- Planet gear for the two slower stages of a small gear motor; three per stage, rolling between a central sun and a fixed ring.
- Sun: 12 teeth, module 0.3, 20°, shift +0.3, tips 4.38 mm across; its teeth fill the axial room except for 0.2 mm at one end.
- Ring: 48 internal teeth, tips 13.9 mm and roots 15.0 mm across.
- Centre: 4.5 mm from the gearbox axis.
- It turns on a ground 2.0 mm pin in one stage and a moulded 1.93 mm post in the other.
- Axial room: 2.2 mm between flat steel faces, which it may rub on either side.
- Worst load: 37 N on the pin at motor stall, about half at each mesh; one planet may briefly carry all three shares.
- Backlash 0.06 mm a mesh; slack on the ground pin counts directly at the output, so keep it near 0.03 mm.
- Up to about 1,000 rpm on its pin, both ways, in grease.
- 1,200,000 a year.

With 1.2 million a year and teeth of module 0.3, hobbing each gear costs too much. The planet is metal injection moulded in case-hardening steel, sized in the bore and thinly case-hardened, so the small teeth keep a tough core. A phosphate coat holds grease on the pin.

Sun and ring leave 18 teeth, shifted −0.3 to match the sun. Each tooth is 0.03 mm thin, half of a mesh's backlash. The gear is 2 mm wide, with 0.1 of play on each side. The sun's teeth meet 1.9 mm of that width. At stall, 18.5 N on one tooth gives 18.5 / (1.9 × 0.3 × 0.25) = 130 MPa, and three times that if one planet works alone, which hardened steel bears.

The bore is 2.03 mm, for 0.03 of play on the ground pin. The moulding gate would leave a stub on a face that rubs, so it sits in a dimple 0.35 mm deep. The dimple lies in line with a tooth, where the rim has most metal.

The model, in FreeCAD:

```python
"""Planet."""

from math import acos, cos, degrees, pi, radians, sin, tan
import FreeCAD as App
import Part
from FreeCAD import Vector

MODULE, PRESSURE_ANGLE = 0.3, 20
PLANET_TEETH = 18
SHIFT = 0.3  # plus on the suns, minus on planets and ring
THINNING = 0.03  # off each tooth: half the backlash of a mesh
PLANET_W = 2
PLANET_BORE = 2.03
GATE_R, DIMPLE_D, DIMPLE_H = 1.65, 0.8, 0.35  # a dimple in line with a tooth sinks each planet's gate under its face


def polar(r, angle):
    return Vector(r * cos(radians(angle)), r * sin(radians(angle)), 0)


def spline(points):
    curve = Part.BSplineCurve()
    curve.interpolate(points)
    return curve.toShape()


def gear_outline(teeth, shift, thinning=THINNING, addendum=1, dedendum=1.4, foot=0.5):
    """Involute spur gear with a tooth on +x. The flanks end `foot` modules above the round root."""
    pitch_r, alpha, step = MODULE * teeth / 2, radians(PRESSURE_ANGLE), 360 / teeth
    tip_r, root_r = pitch_r + MODULE * (shift + addendum), pitch_r + MODULE * (shift - dedendum)
    foot_r, thickness = root_r + foot * MODULE, MODULE * (pi / 2 + 2 * shift * tan(alpha)) - thinning

    def half_angle(r):
        slope = acos(min(1, pitch_r * cos(alpha) / r))
        return degrees(thickness / (2 * pitch_r) + tan(alpha) - alpha - tan(slope) + slope)

    radii = [foot_r + (tip_r - foot_r) * k / 4 for k in range(5)]
    edges = []
    for a in (k * step for k in range(teeth)):
        rise = [polar(r, a - half_angle(r)) for r in radii]
        fall = [polar(r, a + half_angle(r)) for r in reversed(radii)]
        next_foot = polar(foot_r, a + step - half_angle(foot_r))
        edges += [
            spline(rise),
            Part.Arc(rise[-1], polar(tip_r, a), fall[0]).toShape(),
            spline(fall),
            Part.Arc(fall[-1], polar(root_r, a + step / 2), next_foot).toShape(),
        ]
    return Part.Wire(edges)


bore = PLANET_BORE

planet = Part.Face(gear_outline(PLANET_TEETH, -SHIFT)).extrude(Vector(0, 0, PLANET_W))
planet = planet.cut(Part.makeCylinder(bore / 2, PLANET_W + 2, Vector(0, 0, -1)))
planet = planet.cut(Part.makeCylinder(DIMPLE_D / 2, DIMPLE_H + 1, Vector(GATE_R, 0, PLANET_W - DIMPLE_H)))

result = planet
Part.show(result)
```
